- This part ties three things together at the right side of a tilting slab lifter: the pivot, a square cross tube and a cantilevered arm.
- Datum: the pivot axis; y towards the slab, z up, frame upright.
- Pivot: the M16 end of a shoulder screw with a 19.85 mm shank. Its shoulder is drawn against the inner face with a nut; 2.8 kN, in any direction in the plane.
- Cross tube: 70 x 70 mm with 8 mm corners, at y -140 to -70, z -105 to -35, passing at right angles.
- Arm: 70 x 50 mm tube, butting on the outer face at y -125 to -55, z -25 to 25. It brings up to 2.0 kN, centred 840 mm out. A packing between arm and tube shares this load.
- The slab lies at y 36.
- Wet surroundings; 60 needed yearly.

The pivot, arm and tube all meet in one plane, so a flat 10 mm plate of S355 joins them. It is laser-cut and welded to both tubes.

The plate rests on top of the square tube, and a 14 mm finger runs down the tube's front. Welds on two faces keep the plate from rocking about a single seam. The inner corner has a radius of 6 mm, less than the tube's 8, so the plate fits the contour closely. The arm's whole end lies on the plate, with room for a weld all round except at the packing.

Towards the slab the plate ends at y 26, which leaves 10 mm. The pivot hole is 16.1 mm, reamed before welding so that the frame can be welded on a bar through it. Its bearing pressure is 2,800 / (16 x 10) = 18 MPa. A small countersink clears the corner under the screw's shoulder. Zinc plating follows after welding.

The part in FreeCAD (millimetres):

```python
"""Right cheek, lying on its inner face. The origin is on the pivot axis; x points to the slab (the brief's y), y up (its z) and z outward. TANK is the square cross tube."""

import FreeCAD as App
import Part
from FreeCAD import Vector

TANK = (70, 4, 8)
PLATE = 10
PIVOT_Y = 80
PIVOT_HOLE = 16.1
TANK_Y = -25
TANK_Z = -70
TANK_FRONT = TANK_Y - TANK[0] / 2
TANK_TOP, TANK_BOTTOM = TANK_Z + TANK[0] / 2, TANK_Z - TANK[0] / 2
CHEEK_BACK, CHEEK_TOP, CHEEK_FINGER = 26, 130, 14


def near(shape, *points):
    """The upright edges of the plate at the points (x, y)."""
    middles = [Vector(x, y, PLATE / 2) for x, y in points]
    return [e for e in shape.Edges if any(e.CenterOfMass.distanceToPoint(m) < 0.01 for m in middles)]


front, low = TANK_FRONT - PIVOT_Y, TANK_BOTTOM - 10
corners = [(front - CHEEK_FINGER, low), (front, low), (front, TANK_TOP), (CHEEK_BACK, TANK_TOP), (CHEEK_BACK, CHEEK_TOP), (front - CHEEK_FINGER, CHEEK_TOP)]
outline = Part.makePolygon([Vector(x, y, 0) for x, y in corners + corners[:1]])
part = Part.Face(outline).extrude(Vector(0, 0, PLATE))
part = part.makeFillet(40, near(part, (CHEEK_BACK, TANK_TOP), (front - CHEEK_FINGER, CHEEK_TOP)))
part = part.makeFillet(6, near(part, (CHEEK_BACK, CHEEK_TOP), (front, TANK_TOP), (front, low), (front - CHEEK_FINGER, low)))

# pivot hole, countersunk on the inner face
mouth = PIVOT_HOLE + 0.6
part = part.cut(Part.makeCylinder(PIVOT_HOLE / 2, PLATE + 3))
part = part.cut(Part.makeCone(mouth / 2, 0, mouth / 2))

result = part
Part.show(result)
```
